- Thirty a year are needed, for the thighs of a six-legged robot. The part grips the tail of the knee servo and ties it to the rest of the thigh.
- Measure from the knee axis; x runs back along the servo.
- Servo: tail end at x = 37.5 mm. Two flange faces lie 30 mm apart along the knee axis, each with M2 threads at x = 30 mm, 15 mm either side of the middle.
- Between the threads a cover 23.6 mm wide rises 2.75 mm above each flange and runs to the tail.
- The rest of the thigh begins with a flat face at x = 41.7 mm. It is held by four M2.5 screws from that side, 14 mm apart along the knee axis and 20 mm across, and by two 1.5 mm pins 16 mm apart across.
- Load: 2.5 N m about the knee axis at stall.
- Dry, dusty outdoor use.

Only 4.2 mm lies between the servo's tail and the thigh's face, so the bracket has to be thin: 1.5 mm 5052 sheet, laser cut and bent into a shallow U. Its inner width of 30.2 mm slips over the flanges.

The raised covers rule out full-width arms. Each side becomes two ears, 6.1 mm wide, with a gap of 24.2 mm between them. The gap runs on through the bend, so each ear bends as a plain strip.

At stall, the four flange screws share 2,500/30 = 83 N on each row, or 42 N each. At the bend that force acts 3 mm from the wider part of the back: 42 × 3/2.3 = 55 MPa, well under the sheet's yield of 193 MPa.

The back has 4.2 mm holes for clinch nuts and two 1.5 mm holes for the pins, so the joint is set before the screws are tightened.

The part in OpenSCAD (millimetres):

```openscad
// Small tail bracket.

$fn = 96;
eps = 0.01;

// Dynamixel MX-28
SMALL_TAIL = 37.5;
SMALL_FLANGE = 30;
SMALL_CORE = 23.6;
SMALL_ROW = 30;
SMALL_HOLE = 30;
// Dynamixel MX-64
LARGE_TAIL = 48.1;

COVER_PLAY = 0.6;
CLEAR = 2.2;  // clearance holes
POST_D = 4.2;
PIN_D = 1.5;
PIN_APART = 16;
THIGH = 94;
FORK_PLAY = 0.2;  // of the bracket over the servo's flanges; the screws take it up
WEB_HOLE = 8;
TAIL_T = 1.5;
TAIL_BOLTS = [20, 14];
EAR_R = 3.2;
TAIL_GAP = (THIGH - LARGE_TAIL - SMALL_TAIL) / 2;

reach = SMALL_TAIL + TAIL_GAP;
span = SMALL_FLANGE + FORK_PLAY;
width = SMALL_ROW + 2 * EAR_R;
notch = SMALL_CORE + COVER_PLAY;
t = TAIL_T;
bend = reach - 2 * t;

module rounded(size, r) {
    offset(r = r)
        square([size.x - 2 * r, size.y - 2 * r], center = true);
}

// Two ears that lie on the servo's flange, either side of its raised cover. The tail points to +x here.
module tail_arm() {
    difference() {
        offset(r = 2.5) offset(delta = -2.5)
            difference() {
                translate([SMALL_HOLE - EAR_R, -width / 2])
                    square([reach, width]);
                translate([0, -notch / 2])
                    square([bend, notch]);
            }
        for (y = [1, -1])
            translate([SMALL_HOLE, y * SMALL_ROW / 2])
                circle(d = CLEAR);
    }
}

// The channel from the side: its back, the bends and both flanges.
module channel_section() {
    difference() {
        rounded([2 * reach, span + 2 * t], 2 * t);
        rounded([2 * (reach - t), span], t);
    }
}

// What is cut out of a channel's back: the holes of bolts and pins, a round hole in the middle,
// and the notches that run through the bends between two ears.
module channel_holes() {
    circle(d = WEB_HOLE);
    for (x = [1, -1], y = [1, -1])
        translate([x * TAIL_BOLTS.x / 2, y * TAIL_BOLTS.y / 2])
            circle(d = POST_D);
    for (x = [1, -1])
        translate([x * PIN_APART / 2, 0])
            circle(d = PIN_D);
    for (y = [1, -1])
        translate([0, y * (span / 2 + 1.5 * t)])
            rounded([notch, 6 * t], t / 2);
}

difference() {
    intersection() {
        rotate([90, 0, 0])
            linear_extrude(width + 2, center = true)
                channel_section();
        linear_extrude(span + 4 * t, center = true)
            tail_arm();
    }
    translate([bend - eps, 0, 0])
        rotate([90, 0, 90])
            linear_extrude(2 * t + 2 * eps)
                channel_holes();
}
```
